- Two identical gears turn the drive of a floor cleaner through 90°, at 1:1, from an upright spindle to the wheels' axle.
- Datum: the point where the two shaft axes cross.
- The axle passes through that point and is 2 mm thick. The spindle ends 2.3 mm short of it.
- Each shaft is steel, 2.0 mm, with a knurl of 2.1 mm for a press fit. From 7.9 mm above the crossing point the spindle is 3 mm thick, and its gear stops on that shoulder.
- In front of the axle's gear the housing has a saddle under the axle. Its face stands 2.1 mm from the crossing point and keeps the gear from sliding into too deep a mesh.
- Along its shaft a gear must end within 8.0 mm of the crossing point, where its housing's wall stands. That end may touch the wall.
- Across, there are 5.6 mm from the shaft's axis to the housing.
- Torque: 10 mN m in use, 52 mN m stalled; 190 rpm.
- Greased, with some dust.
- Moulds open in a straight line.
- 400,000 a year.

A 1:1 drive lets one mould serve both shafts. Acetal can run on itself at this low speed with grease, and it is springy enough to be pressed on a knurl.

Fourteen teeth of module 0.5 give a 7 mm pitch diameter, and the rim ends at a radius of 4 mm, well inside the 5.6. At stall the teeth carry about 52/3 = 17 N, taken at 3 mm radius.

The gear starts 2.3 mm from the crossing point, which leaves 1.3 mm to the other shaft's surface and, on the axle, 0.2 mm to the saddle. It ends at 7.9 mm, at the spindle's shoulder and 0.1 short of the wall. The bore is 1.98 mm and runs through gear and hub, 5.6 mm in all, so the knurl has length to hold the stall torque.

With free-standing bevel teeth the two mould halves would have to meet between the teeth, where they can flash. Here the body fills the space behind each tooth out to the rim, so one half forms all the teeth and the gear draws straight off along its axis, and the teeth are stiffer too.

The model, in CadQuery:

```python
"""Mitre gear. Its origin is the apex of the pitch cone; the teeth are backed by the body, so that one mould half forms them all and draws along the axis."""

import cadquery as cq
from math import acos, atan, cos, pi, radians, sin, tan

PRESS_D = 1.98
HUB_D = 4.6
MODULE, PRESSURE_ANGLE, THINNING = 0.5, 20, 0.06
MITRE_TEETH = 14
MITRE_R, MITRE_FRONT, MITRE_BACK, MITRE_END = 4, 2.3, 5.8, 7.9  # front, back and end: from the cones' apex


def lean(height, draft):
    return height * tan(radians(draft))


def turned(points):
    """A profile of (radius, z) revolved about Z."""
    return cq.Workplane("XZ").polyline(points).close().revolve(360, (0, 0, 0), (0, 1, 0))


def polar(radius, angle):
    return radius * cos(angle), radius * sin(angle)


def bore(d, z0, z1):
    """A hole along Z with a lead-in at each end."""
    return turned([(0, z0), (d / 2 + 0.25, z0), (d / 2, z0 + 0.3), (d / 2, z1 - 0.3), (d / 2 + 0.25, z1), (0, z1)])


def half_tooth(teeth, shift, radius):
    """Half the angle that an involute tooth fills at a radius; below the base circle its flank is radial."""
    alpha, pitch_r = radians(PRESSURE_ANGLE), MODULE * teeth / 2
    there = acos(min(1, pitch_r * cos(alpha) / radius))
    thickness = MODULE * (pi / 2 + 2 * shift * tan(alpha)) - THINNING
    return thickness / (2 * pitch_r) + tan(alpha) - alpha - tan(there) + there


def mitre_section(size):
    """A tooth on the back cone, scaled about the apex."""
    virtual, pitch_r = MITRE_TEETH * 2 ** 0.5, MODULE * MITRE_TEETH / 2
    back_r = MODULE * virtual / 2
    plane = cq.Plane((size * pitch_r, 0, size * pitch_r), (1, 0, -1), (1, 0, 1))

    def at(height, side):
        u, v = polar(back_r + height * MODULE, side * half_tooth(virtual, 0, back_r + height * MODULE))
        return size * (u - back_r), size * v

    foot = (-1.7 * MODULE * size, at(-0.55, 1)[1] * 1.12)
    return (
        cq.Workplane(plane)
        .moveTo(*foot)
        .lineTo(*at(-0.55, 1))
        .threePointArc(at(0.25, 1), at(0.9, 1))
        .lineTo(*at(0.9, -1))
        .threePointArc(at(0.25, -1), at(-0.55, -1))
        .lineTo(foot[0], -foot[1])
        .close()
        .val()
    )


root = tan(pi / 4 - atan(1.25 * 2 ** 0.5 / MITRE_TEETH))
gear = turned([(0, 0), (MITRE_BACK * root, MITRE_BACK), (0, MITRE_BACK)])
tooth = cq.Workplane(obj=cq.Solid.makeLoft([mitre_section(0.5), mitre_section(1.45)], True))
for k in range(MITRE_TEETH):
    gear = gear.union(tooth.rotate((0, 0, 0), (0, 0, 1), k * 360 / MITRE_TEETH))

front_r = MITRE_R - lean(MITRE_BACK - MITRE_FRONT, draft=1)
gear = gear.intersect(turned([(0, MITRE_BACK), (MITRE_R, MITRE_BACK), (front_r, MITRE_FRONT), (0, MITRE_FRONT)]))
hub = cq.Workplane("XY", origin=(0, 0, MITRE_BACK)).circle(HUB_D / 2).extrude(MITRE_END - MITRE_BACK)

result = gear.union(hub).cut(bore(PRESS_D, MITRE_FRONT, MITRE_END))
```
